This piece joins the outer arm of a wheel fork to the flat crown above it. The datum is the steering axis at the crown's underside, with x outboard and y rearward.

Two M10 × 20 screws come down through the 10 mm crown at x = 70, y = ±113. The arm is a 5 mm steel plate whose wheel-side face is at x = 82. Its front edge strip, at y = -148, and a rib at y = 0 reach out to x = 128. They and the plate end below the crown at the height you choose. From y = 119 rearward, however, the plate and its rear edge strip carry on upward past the crown. Screw heads under the crown reach x = 52.

A side force at the tyre pulls each screw with 5.4 kN. Mud and rain. We need 120 a year, four per robot.

The arm's plate, edge strips and rib are all thin and stand on edge, so none can take a screw. A flat bar laid over the plate, front strip and rib, and butting against the rear strip, gathers them and gives the M10 screws something to bite.

The screws reach 10 mm below the crown, so 12 mm S235 holds their full length. At 5.4 kN the thread sees about 34 MPa of shear, counting half its cylinder.

The bar reaches x = 128 to cover the front strip and rib, and x = 54 to put metal round the screws. Behind y = 119 it narrows to x = 81 and passes 1 mm inside the rising arm plate. Between the screws it is waisted back to x = 76, which leaves 24 mm beside the screw heads. The outline is laser-cut; the two holes are tapped after welding, so that heat can't spoil the threads.

The model, in FreeCAD:

```python
"""Outer bar. Welded onto the outer arm, its deep rims and its rib, which together carry most of a side force.

The origin is on the steering axis at the bar's mid-thickness, 6 mm below the crown's underside.
Here x runs up, y forward and z outboard, so the brief's (x, y) is (z, -y) here."""

import math
import FreeCAD as App
import Part
from FreeCAD import Vector

X = Vector(1, 0, 0)
SKIN = 1.5
FORK_X = 82
RIM_OUT = 128
RIM_IN = SKIN + 0.8
CROWN_TONGUE = 124
BAR_T, BAR_X, CROWN_BOLT = 12, 54, (70, 113)  # thickness, inboard edge, and the screws' x and y on the fork
BAR_WAIST = [(BAR_X, 97, 6), (FORK_X - 6, 75, 10)]
SHROUD = [(-150, 740), (117, 740), (117, 802), (294, 802), (294, 572), (45, 200), (-56, 200), (-74, 226), (-74, 460), (-150, 582)]
FORK_FRONT = SHROUD[0][0] + RIM_IN


def side_plate(points, t):
    """A plate of (y, z) points, half to each side of x = 0; a third number rounds that corner."""
    corners = [Vector(-t / 2, q[0], q[1]) for q in points]
    plate = Part.Face(Part.makePolygon(corners + corners[:1])).extrude(X * t)
    for q in points:
        if len(q) > 2:
            middle = Vector(0, q[0], q[1])
            edge = min(plate.Edges, key=lambda e: e.CenterOfMass.distanceToPoint(middle))
            plate = plate.makeFillet(q[2], [edge])
    return plate


def holes(shape, d, places, reach=12):
    """Holes along x at the places, through whatever lies within reach of them."""
    return shape.cut([Part.makeCylinder(d / 2, 2 * reach, place - X * reach, X) for place in places])


def fork_bar(points):
    """A bar that lies flat on a fork arm, from its (x, y) outline on the fork; it is waisted between its two bolts."""
    side = math.copysign(1, points[-1][1])
    waist = [(x, side * y, r) for x, y, r in BAR_WAIST] + [(x, -side * y, r) for x, y, r in BAR_WAIST[::-1]]
    bar = side_plate([(-y, x, *r) for x, y, *r in points + waist], BAR_T)
    return holes(bar, 10, [Vector(0, s * CROWN_BOLT[1], CROWN_BOLT[0]) for s in (-1, 1)])


back = SHROUD[1][0] + RIM_IN
result = fork_bar([(BAR_X, FORK_FRONT, 4), (RIM_OUT, FORK_FRONT), (RIM_OUT, back), (FORK_X - 1, back), (FORK_X - 1, CROWN_TONGUE), (BAR_X, CROWN_TONGUE, 4)])
Part.show(result)
```
